To zero a micrometer head, the user frees its thimble from the spindle's 1:5 cone, turns it and clamps it again; this part does the clamping. Taking the thimble's flat outer face as datum, that face is 12.1 mm across with a 4.3 mm hole in the middle, and the spindle's end lies 0.5 mm inside it with an M3 thread 6 mm deep. The cone, 4 mm long and 4.8 mm in mean diameter, must not slip under the 10 N·mm that turns the drive; the tool is a pin spanner for 1.4 mm holes, applied from the side. Fingers and isopropanol reach the part, and 500 a year are needed.

A light pull is enough, because the cone multiplies it. With friction at 0.15, 100 N of clamp gives 0.15 × 100/0.25 × 2.4 = 144 N·mm of grip against the 10 N·mm needed. The thinnest section, the 2.3 mm thread relief under the head, then sees 100/4.15 = 24 MPa. Unhardened 303 stainless carries that easily, turns well and needs no plating against wiping.

- **Stud:** M3, 5 mm long. It reaches 4.5 mm into the spindle and stops 1.5 mm short of the thread's end, so the head always seats first. The relief lets the head close flat on the thimble.
- **Head:** 8.2 mm across, which covers the 4.3 mm hole with a ring nearly 2 mm wide and stays inside the thimble's face.
- **Spanner hole:** one, 1.4 mm in diameter and 1.4 mm deep, drilled into the rim. The 2.8 mm head leaves 0.7 mm of metal on either side of it.

CAD program (OpenSCAD, mm):

```openscad
// End screw.

$fn = 96;

relief_w = 1.1;  // thread run-out
relief_depth = 0.35;
edge = 0.3;
spanner_hole_d = 1.4;
spanner_hole_depth = 0.7;
cap_d = 8.2;
cap_l = 2.8;
cap_stud = 5;
stud_d = 3;

eps = 0.01;

// Section points of a male thread, from its chamfered tip up to the relief at its shoulder.
function stud(d, tip, shoulder) =
    let (r = d / 2)
    [
        [r - relief_depth, tip],
        [r, tip + relief_depth],
        [r, shoulder - relief_w],
        [r - relief_depth, shoulder - relief_w],
        [r - relief_depth, shoulder]
    ];

module screw() {
    r = cap_d / 2;
    difference() {
        rotate_extrude()
            polygon(concat(
                [[0, -cap_stud]],
                stud(stud_d, -cap_stud, 0),
                [[r, 0], [r, cap_l - edge], [r - edge, cap_l], [0, cap_l]]
            ));

        // Spanner hole in the rim
        translate([r - 2 * spanner_hole_depth, 0, cap_l / 2])
            rotate([0, 90, 0])
                cylinder(d = spanner_hole_d, h = 2 * spanner_hole_depth + eps);
    }
}

screw();
```
